Your gear passes a lift motor's torque to a reducer, but only in the lifting sense. The one-way action comes from two bought sprag clutches, 15 x 35 x 11 mm each, side by side on the reducer's shaft.

Distances are from the gear plate's face. The clutches lie from 4 to 26 mm, against a shaft shoulder of 20 mm diameter. The driving gear has 52 teeth of module 1.5, 20 degrees, from 2 to 16 mm, at a centre distance of 78. The cover's inside is at 31 mm, and a washer and screw head need 4.5 mm beyond the clutches. Torque is 7 N m at worst, speed 840 rpm, in grease. The clutches need a hard, round seat. 200 a year.

The centre distance fixes 52 teeth, so the work is in the hub. Teeth are 14 mm wide, the same as the mate's. At 7 N m they carry only 180 N, so the clutches decide the material: their outer rings are pressed in and need a seat that won't stretch. I take 16MnCr5, turned, hobbed, case-hardened, and ground in the bore.

The seat is 34.98 mm for the 35 mm rings, a light press. Two clutches are 22 mm long, more than the teeth, so a hub of 46 mm diameter runs on to 26 mm from the plate, with 5.5 mm of wall round the rings. The washer and screw then just clear the cover.

Toward the plate, a lip 2 mm thick stops the clutches. Its 30 mm opening passes the shaft's 20 mm shoulder with room to spare.

CAD program (CadQuery, mm):

```python
"""Clutch gear. z = 0 is its face toward the gear plate, 2 mm from the plate; z points to the plate, so the hub ends at z = -24."""

from math import acos, cos, degrees, pi, radians, sin, tan
import cadquery as cq

PRESS = 0.02  # interference of the clutches in their seat, on the diameter
MODULE = 1.5
GEAR_TEETH = 52
GEAR_W = 14
BACKLASH = 0.12
CLUTCH_W = 11
CLUTCH_D = 35


def polar(r, angle):
    return r * cos(radians(angle)), r * sin(radians(angle))


def spur_teeth(teeth):
    """Involute teeth, 20 degrees, one of them on +x."""
    pitch = MODULE * teeth / 2
    base, tip, root = pitch * cos(radians(20)), pitch + MODULE, pitch - 1.25 * MODULE
    involute = lambda r: tan(acos(min(base / r, 1))) - acos(min(base / r, 1))
    half = lambda r: degrees((pi * MODULE / 2 - BACKLASH) / (2 * pitch) + involute(pitch) - involute(r))
    flank = [(r, half(r)) for r in (root + (tip - root) * k / 4 for k in range(5))]
    tooth = [(r, -a) for r, a in flank] + [(tip, 0)] + flank[::-1] + [(root, 180 / teeth)]
    points = [polar(r, a + k * 360 / teeth) for k in range(teeth) for r, a in tooth]
    points.append(points[0])
    outline = cq.Workplane("XY").moveTo(*points[0])
    for k in range(0, len(points) - 1, 2):
        outline = outline.threePointArc(points[k + 1], points[k + 2])
    return outline.close()


CLUTCH_SEAT = CLUTCH_D - PRESS
CLUTCH_HUB = 2 * CLUTCH_W + 2

result = (
    spur_teeth(GEAR_TEETH)
    .extrude(-GEAR_W)
    .union(cq.Workplane("XY").circle(23).extrude(-CLUTCH_HUB))
    .faces("<Z")
    .workplane()
    .cboreHole(30, CLUTCH_SEAT, 2 * CLUTCH_W)
    .faces("<Z")
    .edges(cq.selectors.RadiusNthSelector(0))
    .chamfer(0.5)
    .faces("<Z")
    .edges(cq.selectors.RadiusNthSelector(-1))
    .chamfer(1)
    .faces(">Z")
    .edges(cq.selectors.NearestToPointSelector((0, 0, 0)))
    .chamfer(0.5)
)
```
